The gear lever of a wood feeder clicks into three positions. This is the piece at its root, seen and touched by the user. 300 a year.

Heights are from the fixed plate that it turns over:
- Selector shaft: 15.96 mm across, ending 19.5 mm up, with a tapped M8 cross hole 12 mm up.
- Lever rod: screws into that hole and has a 10 mm shoulder, 15 mm from the shaft's axis.
- Detent: a 5 mm ball rests in shallow seats in the plate, 12.3 mm from the axis, its centre 2 mm up. A spring 4.6 mm across presses it, 10.3 mm long when fitted.
- With the ball at 0°, the rod points to 168°.
- The hub turns 22.6° to each side of the middle.
- Dust and resin; wiped clean often.

Everything is round or drilled, so the hub is turned from free-cutting bar and chrome plated to wipe clean.

It is 34 mm across, which the detent decides. The ball's pocket, 5.1 mm wide, stands between the shaft's bore and the rim, and leaves 1.7 mm of metal inside and 2.1 mm outside. The pocket is 14 mm deep, which gives the spring its fitted length.

The shaft's bore is blind, so the top stays closed against dust. It ends 0.5 mm above the shaft, and the hub clears the plate by 0.2 mm.

The rod passes through an 8.1 mm hole into the shaft, and its shoulder lands in an 11 mm counterbore. So the rod holds the hub on and carries the hand's force straight to the shaft, with no key or set screw. The top edge slopes from 34 to 24 mm over its last 6 mm.

The model, in CadQuery:

```python
"""Lever hub, its open end down. The plate's top is at z = 9, so take 9 off each z for the height over the plate."""

import math
import cadquery as cq

LEAD_IN = 0.5


def polar(r, angle, centre=(0, 0)):
    return centre[0] + r * math.cos(math.radians(angle)), centre[1] + r * math.sin(math.radians(angle))


SELECTOR_FACE = 3
PLATE_TOP = SELECTOR_FACE + 6
SELECTOR_D = 16
DETENT_R = 12.3
DETENT_ANGLE = 0
HUB_FOOT = PLATE_TOP + 0.2
HUB_TOP = PLATE_TOP + 23
LEVER_TURN, LEVER_Z, ROD_FOOT = 168, PLATE_TOP + 12, 15


def along_lever(r, d, depth):
    """A round cutter from radius r towards the hub's axis."""
    plane = cq.Plane(origin=(*polar(r, LEVER_TURN), LEVER_Z), xDir=(0, 0, 1), normal=(*polar(-1, LEVER_TURN), 0))
    return cq.Workplane(plane).circle(d / 2).extrude(depth)


LEVER_HUB = [(33, HUB_FOOT), (34, HUB_FOOT + 0.5), (34, HUB_TOP - 6), (24, HUB_TOP)]
SELECTOR_BORE = [(0, LEVER_Z + 8), (SELECTOR_D, LEVER_Z + 8), (SELECTOR_D, HUB_FOOT + LEAD_IN), (SELECTOR_D + 2 * LEAD_IN, HUB_FOOT)]
DETENT_DEPTH = 14

hub = (
    cq.Workplane("XZ")
    .polyline([(d / 2, z) for d, z in [*SELECTOR_BORE, *LEVER_HUB, (0, HUB_TOP)]])
    .close()
    .revolve(360, (0, 0), (0, 1))
)

detent = (
    cq.Workplane("XY", origin=(0, 0, HUB_FOOT))
    .center(*polar(DETENT_R, DETENT_ANGLE))
    .circle(5.1 / 2)
    .extrude(DETENT_DEPTH)
)

result = (
    hub.cut(detent)
    .cut(along_lever(ROD_FOOT + 2.5, 11, 2.5))
    .cut(along_lever(ROD_FOOT, 8.1, ROD_FOOT - 5))
)
```
